Closes the left half of a mower's belt drive from above, against fingers, chaff and a broken belt. Origin at the crankshaft, x rearward, y to the right, mm. All seats lie in one level plane.

- Upright walls, outer faces through (46, −127), (46, −422), (−468, −422), (−468, −214), (−267, −50).
- Engine support: a plate whose edge runs from (−251, −50) by (−221, −50) and (−125, −125) to (141, −125). The engine stands on it further in, but its sump reaches y −126 at x 0. Its left cylinder and oil filter hang over the guard, 51 or more above the seats.
- An alternator shelf fills the corner behind x −235 and outside y −250; outside y −300 its front edge bends down into a leg with its face at x −243. It must stay open above.
- M6 threads at (30, −190), (−306, −406), (−452, −360), (−356, −144), in welded tabs that may be a millimetre out.
- Must lift off with the engine in place, for belt changes.
- 300 a year; damp and vibration.

All the seats are level, so the guard can be a flat plate with no folds. I cut it by laser from 1.5 mm DC01 and coat it. The left cylinder and the oil filter hang over it, so it doesn't lift straight out: raised a few millimetres, it is drawn out forward under them, and it stays light enough to do that by hand. The hood must be off and the deck fully raised for this, or the guard runs into the hood's nose or the lift's torque tube.

The outline follows the outer faces of the walls, so nothing overhangs to catch on but a corner of 16 by 14 mm in front of the engine support. Along the support's slanting edge it laps the plate by about 8 mm, which closes the gap and stays clear of the engine. Behind that the sump leaves no room for a lap: the guard ends at y −127, 1 mm from the sump, and a slot 2 mm wide and about 150 mm long stays open beside the plate. The alternator's corner is cut away, leaving a 7 mm lap on the shelf's inner edge. At the shelf's front the guard ends over the leg's bend and, where there is no leg, 1 mm short of the shelf. These slots keep fingers out, but let fine chaff in, so the guard as drawn falls short there. A strip of oil-proof foam rubber, 5 mm thick, must be glued along the edges of the plate and the shelf at these slots, standing 1 mm above the seats so that the guard squeezes it.

Four screws hold it, one near each end and two along the outer edges. Their holes are 9 mm for M6 screws, so they still line up when welding has moved the tabs a little; flanged heads cover the rest. Corners are rounded to 4 mm for the hands that take the guard off.

CAD program (CadQuery, mm):

```python
"""Left belt guard. Here the crankshaft stands at (131, 0), and the seats lie at z = 220."""

import math
import cadquery as cq

CLEAR = {3: 3.4, 4: 4.5, 5: 5.5, 6: 6.6, 8: 9, 10: 11, 12: 13, 14: 15}  # clearance holes


def polar(radius, angle, centre=(0, 0)):
    return centre[0] + radius * math.cos(math.radians(angle)), centre[1] + radius * math.sin(math.radians(angle))


def heading(a, b):
    return math.degrees(math.atan2(b[1] - a[1], b[0] - a[0]))


def beside(points, gap):
    """The open line that runs gap to the left of the given one."""
    ways = [heading(a, b) for a, b in zip(points, points[1:])]
    turns = [(b - a + 180) % 360 - 180 for a, b in zip(ways[:1] + ways, ways + ways[-1:])]
    return [polar(gap / math.cos(math.radians(turn / 2)), way + turn / 2 + 90, p) for p, way, turn in zip(points, ways[:1] + ways, turns)]


DECK_TOP = 75
CRANK_AT = (131, 0)
ENGINE_Z = 220
PEDESTAL_X = (-120, 272)
PEDESTAL_W = 250
PEDESTAL_NOSE = 100
WALL_T, LID_T, WALL_X, WALL_Y, WALL_NOSE = 2, 1.5, 175, 420, -135
WALL_TAIL = [(PEDESTAL_X[1], PEDESTAL_W / 2), (WALL_X, PEDESTAL_W / 2)]  # welded on the pedestal's edges
WALL_HEAD = [(WALL_NOSE, PEDESTAL_NOSE / 2 + WALL_T), (PEDESTAL_X[0] + 25, PEDESTAL_NOSE / 2 + WALL_T)]
BELT_WALLS = {-1: [(x, -y) for x, y in (*WALL_TAIL, (WALL_X, WALL_Y), (-335, WALL_Y), (-335, 215), *WALL_HEAD)],
              1: [*WALL_HEAD[::-1], (-290, 330), (-290, WALL_Y), (60, WALL_Y), (WALL_X, 300), *WALL_TAIL[::-1]]}  # inner faces
LID_TABS = {-1: [(1, 65), (2, 350), (3, 60), (4, 130)], 1: [(1, 190), (3, 80), (3, 280), (5, 90)]}  # which run of the wall, and how far along it
TAB_BOLT = 16
LID_LAP = 7
STAND_X = -112
STAND_Y = -250


def wall_face(side, k, far):
    """The outer face of the k-th run of a belt box wall, so far along its foot: y up, z outward."""
    a, b = BELT_WALLS[side][k:k + 2]
    way = heading(a, b)
    return cq.Plane(origin=(*polar(WALL_T, way + 90, polar(far, way, a)), DECK_TOP), xDir=(*polar(-1, way), 0), normal=(*polar(1, way + 90), 0))


LID_BOLTS = {side: [wall_face(side, *tab).toWorldCoords((0, 0, -TAB_BOLT)).toTuple()[:2] for tab in tabs] for side, tabs in LID_TABS.items()}
side = -1

nose, sump = side * (PEDESTAL_NOSE / 2 - 2 * LID_LAP), (CRANK_AT[0] - 110, side * (PEDESTAL_W / 2 + WALL_T))
rim = beside(BELT_WALLS[side], WALL_T)[::-side][1:-1]
stand = cq.Workplane("XY", origin=(STAND_X + LID_LAP, STAND_Y - LID_LAP - WALL_Y, ENGINE_Z)).box(2 * WALL_Y, WALL_Y, LID_T, centered=False)
lid = (
    cq.Workplane("XY", origin=(0, 0, ENGINE_Z))
    .polyline([*rim, (rim[-1][0], nose), (WALL_HEAD[1][0], nose), sump])
    .close()
    .extrude(LID_T)
    .cut(stand)
    .edges("|Z")
    .fillet(4)
    .faces(">Z")
    .workplane(origin=(0, 0, 0))
    .pushPoints(LID_BOLTS[side])
    .hole(CLEAR[8])
)

result = lid
```
